At the peghead end of a banjo's fingerboard, this piece spaces the four strings and fixes where their free length begins. It is glued to the neck's flat, which is 39 mm wide and 6 mm long here, against the end of a 5 mm thick board. A channel up to 12 mm wide runs through the middle of that flat.

From bass to treble the strings are 0.76, 0.58, 0.41 and 0.23 mm thick, 9 mm apart and centred. Their undersides must leave the front edge 6.3 mm above the flat. Behind, they drop toward the tuners at about 15° and also turn outward to their posts, the outer two by about 9° and the inner two by about 13°. The tightest pulls 125 N, and strings must slide through when tuned. The hand brushes its ends. Forty are wanted each year.

The piece is a small milled block of white acrylic, 36 × 6 × 7 mm, which fills the length of the flat and stays 1.5 mm inside the neck on each side. It spans the channel and rests on wood either side of it.

Each string lies in a 60° vee. A round wire rests on both flanks with its centre one diameter above the root, so each root is cut half a diameter below the 6.3 mm line. All four undersides then come level, whatever the gauge.

The notches fall 8° toward the peghead. The front edge is therefore the highest point, and the string's length starts there and not somewhere inside the slot. The rest of the 15° bend happens at the back. That top edge and the two ends are rounded 2 mm for the hand, while the front edge stays sharp. That round alone does not help the wire: a straight notch cuts through it and comes out where it already falls at 70° or more. Such a mouth is sharp, and a string that bends there, down and sideways, can catch when tuned. So the last 1.2 mm of each notch turns down on a 2 mm radius, which rounds both flanks. To lead a string 15° down and 13° outward, the root must reach a slope of tan 15° + tan 13° × tan 60° = 0.67, or 34°. It reaches 48° at the back, so every string leaves the round before the edge. The tightest string presses down with about 125 × sin 15° = 32 N.

CAD program (CadQuery, mm):

```python
"""String nut."""

from math import cos, radians, sin, tan
import cadquery as cq

BOARD_T = 5
NUT_W, NUT_T, NUT_EDGE, NUT_PITCH = 36, 6, 2, 9
NUT_H, NUT_ACTION, NUT_FALL = 7, 1.3, 8
CAP_H = 2
NOTCH_ANGLE = 60
MOUTH_L, MOUTH_R, MOUTH_TURN = 1.2, 2, 60  # the round at the back of each notch; its arc ends behind the nut
NOTES = "CGDA"
GAUGES = (0.76, 0.58, 0.41, 0.23)
STRINGS = range(len(NOTES))
LANES = [i - (len(NOTES) - 1) / 2 for i in STRINGS]


def notches(pitch, z):
    """The roots (x, z) of the vees that carry the undersides of all strings at z."""
    return [(lane * pitch, z - d / 2) for lane, d in zip(LANES, GAUGES)]


def half_notch(x, z, side):
    """Half a vee: the falling root and its rounded mouth, carried up one flank."""
    fall, end = radians(NUT_FALL), radians(MOUTH_TURN)
    mid_y = NUT_T - MOUTH_L - MOUTH_R * sin(fall)
    mid_z = z - (NUT_T - MOUTH_L) * tan(fall) - MOUTH_R * cos(fall)
    mouth = [cq.Vector(x, mid_y + MOUTH_R * sin(a), mid_z + MOUTH_R * cos(a)) for a in (fall, (fall + end) / 2, end)]
    top = z + CAP_H
    corners = [mouth[2], cq.Vector(x, mouth[2].y, top), cq.Vector(x, 0, top), cq.Vector(x, 0, z), mouth[0]]
    lines = [cq.Edge.makeLine(a, b) for a, b in zip(corners, corners[1:])]
    outline = cq.Wire.assembleEdges([cq.Edge.makeThreePointArc(*mouth), *lines])
    half = CAP_H * tan(radians(NOTCH_ANGLE / 2))
    return cq.Solid.extrudeLinear(outline, [], cq.Vector(side * half, 0, CAP_H))


nut = (
    cq.Workplane("XY")
    .box(NUT_W, NUT_T, NUT_H, centered=(True, False, False))
    .faces(">Z")
    .edges("|Y or >Y")
    .fillet(NUT_EDGE)
)

for x, z in notches(NUT_PITCH, BOARD_T + NUT_ACTION):
    for side in (-1, 1):
        nut = nut.cut(cq.Workplane(obj=half_notch(x, z, side)))

result = nut
```
